Where a 1 mm braided cord passes through a 7 mm plastic plate on its way to a finger of a mechanical hand, it needs a smooth guide. The plate has a reamed 3.5 mm hole with a 0.3 mm lead-in at its front face. Behind the plate the cord runs straight along the hole's axis, and a moving knot comes within 0.6 mm of the rear face, so nothing may stand out there. In front, the cord leaves at up to 19° to the axis, carries up to 45 N and moves 7.5 mm back and forth, 10,000 times, in air from damp to 50 °C. The nearest rod end stays 25 mm ahead of the plate. Twelve guides are needed a year, and they must stay in place without glue.

The cord turns through 19° at the front, which presses it on the guide with 2 × 45 × sin 9.5° = 15 N. Acetal is slippery, takes damp and 50 °C, and turns cleanly from bar, which suits a dozen a year.

The bore is 1.3 mm, so the braid runs free. Its front end opens to 2.3 mm in a mouth rounded by 3 mm. A plain 90° flare to the same 2.3 mm is wider, at 45° a side, than the cord's angle, so the cord would make its whole turn on the 135° corner where flare and bore meet, which has no radius and can fray the braid. The rounded mouth runs smoothly out of the bore and turns through 34°, more than the cord's 19°, and the 1 mm cord presses on it with about 45 / (3 × 1) = 15 MPa. The rear end needs no flare, because the cord runs straight there.

The shank is 7 mm long and ends flush with the plate. It is knurled to 3.56 mm for a 3.5 mm hole and has a 0.3 mm lead-in. A head of 4.5 mm diameter stops it at the front face and carries the mouth 5 mm ahead of the plate. Its outer edge is rounded by 0.8 mm.

The part in FreeCAD (millimetres):

```python
"""Cord guide."""

import math
import FreeCAD as App
import Part
from FreeCAD import Vector

STAND_T = 7
GUIDE_D, GUIDE_L, GUIDE_R = 4.5, 5, 0.8
GUIDE_SEAT, GUIDE_PRESS, GUIDE_BORE, GUIDE_MOUTH, GUIDE_MOUTH_R = 3.5, 0.06, 1.3, 2.3, 3
LEAD_IN = 0.3

body = GUIDE_D / 2
seat = (GUIDE_SEAT + GUIDE_PRESS) / 2  # knurled
bore, mouth = GUIDE_BORE / 2, GUIDE_MOUTH / 2
neck = (GUIDE_MOUTH_R ** 2 - (GUIDE_MOUTH_R - mouth + bore) ** 2) ** 0.5 - GUIDE_L  # where the mouth runs into the bore

# half section in the XZ plane, from the neck up the bore and down the outside
outline = Part.makePolygon([
    Vector(bore, 0, neck),
    Vector(bore, 0, STAND_T),
    Vector(seat - LEAD_IN, 0, STAND_T),
    Vector(seat, 0, STAND_T - LEAD_IN),
    Vector(seat, 0, 0),
    Vector(body, 0, 0),
    Vector(body, 0, GUIDE_R - GUIDE_L),
])
c45 = math.cos(math.radians(45))
rounding = Part.Arc(
    Vector(body, 0, GUIDE_R - GUIDE_L),
    Vector(body - GUIDE_R + GUIDE_R * c45, 0, GUIDE_R - GUIDE_L - GUIDE_R * c45),
    Vector(body - GUIDE_R, 0, -GUIDE_L),
).toShape()
bottom = Part.LineSegment(Vector(body - GUIDE_R, 0, -GUIDE_L), Vector(mouth, 0, -GUIDE_L)).toShape()
half = math.asin((neck + GUIDE_L) / GUIDE_MOUTH_R) / 2
flare = Part.Arc(
    Vector(mouth, 0, -GUIDE_L),
    Vector(bore + GUIDE_MOUTH_R * (1 - math.cos(half)), 0, neck - GUIDE_MOUTH_R * math.sin(half)),
    Vector(bore, 0, neck),
).toShape()  # the cord turns on this curve, not on an edge

profile = Part.Face(Part.Wire(outline.Edges + [rounding, bottom, flare]))
guide = profile.revolve(Vector(0, 0, 0), Vector(0, 0, 1), 360)

result = guide
Part.show(result)
```
